Hinged flaps close the front of a mower's cutting deck: grass pushes them back, and they stop stones coming out. Six equal ones leave a gap at one end, which this piece fills.

- Hang and swing freely on a fixed 8 mm rod.
- Fill the 38 mm between the last flap's edge and the deck's side wall without rubbing on either.
- Clear the deck's underside, 17 mm above the rod's axis.
- Reach below the blade's cutting plane, 69 mm under the rod's axis.
- Swing fully rearward without touching the blade, whose circle begins 110 mm behind the rod.
- Keep working when wet, dirty and struck by stones.

Annual need: 400.

The hinge can be part of the sheet itself. I cut a strip of 2 mm DC01, a soft steel that takes a tight curl, and roll its top edge round the rod's position. No separate hinge or weld is needed.

The curl has a 9 mm bore on the 8 mm rod, so paint and dirt don't bind it at once. It goes round 290 degrees. The opening left is about 2 mm, so the rod can't slip out sideways. Its outside radius of 6.5 mm stays 10.5 mm below the deck.

At 30 mm wide, the flap has 4 mm free on each side when it is centred. On a bare rod it would slide along on a slope and rub. So two M8 washers, 3.2 mm together, go on the rod at each side of it, and at least that much always stays free at the rod. The curl's 1 mm of play lets the flap lean on a slope, by up to 86 / 30 = 2.9 mm at its lower edge, so it still doesn't rub. It hangs 86 mm below the rod's axis, 17 mm past the cutting plane. Swung level to the rear, it still stops about 24 mm short of the blade's circle.

Forward, the flap needs a stop to hold stones back. With the deck's front lip alone it would swing up past level, so a stone off the blade could throw it open and fly out. I therefore ask the deck's designer for a 10 mm square steel bar, 524 mm long, welded across the front edges of the deck's side walls, with its middle 30 mm below the rod's axis. Its rear face is then 9.5 mm in front of that axis. The flap stops against it about 22 degrees forward, where it still reaches about 12 mm below the cutting plane.

The model, in FreeCAD:

```python
"""Narrow flap."""

from math import cos, radians, sin

import FreeCAD as App
import Part
from FreeCAD import Vector

THIN = 2
NARROW_FLAP_W = 30  # leaves 4 at each side, for two M8 washers on the rod
FLAP_L = 86
CURL_R = 4.5

CURL_ANGLE = 290
width = NARROW_FLAP_W


def polar(r, angle):
    return Vector(-width / 2, r * cos(radians(angle)), r * sin(radians(angle)))


def curl(r):
    return Part.Arc(polar(r, 0), polar(r, CURL_ANGLE / 2), polar(r, CURL_ANGLE)).toShape()


inner, outer = CURL_R, CURL_R + THIN
leaf = Part.makePolygon([
    polar(inner, 0),
    Vector(-width / 2, inner, -FLAP_L),
    Vector(-width / 2, outer, -FLAP_L),
    polar(outer, 0),
])
end = Part.LineSegment(polar(outer, CURL_ANGLE), polar(inner, CURL_ANGLE)).toShape()
profile = Part.Wire(leaf.Edges + [curl(outer), end, curl(inner)])
flap = Part.Face(profile).extrude(Vector(width, 0, 0))

result = flap
Part.show(result)
```
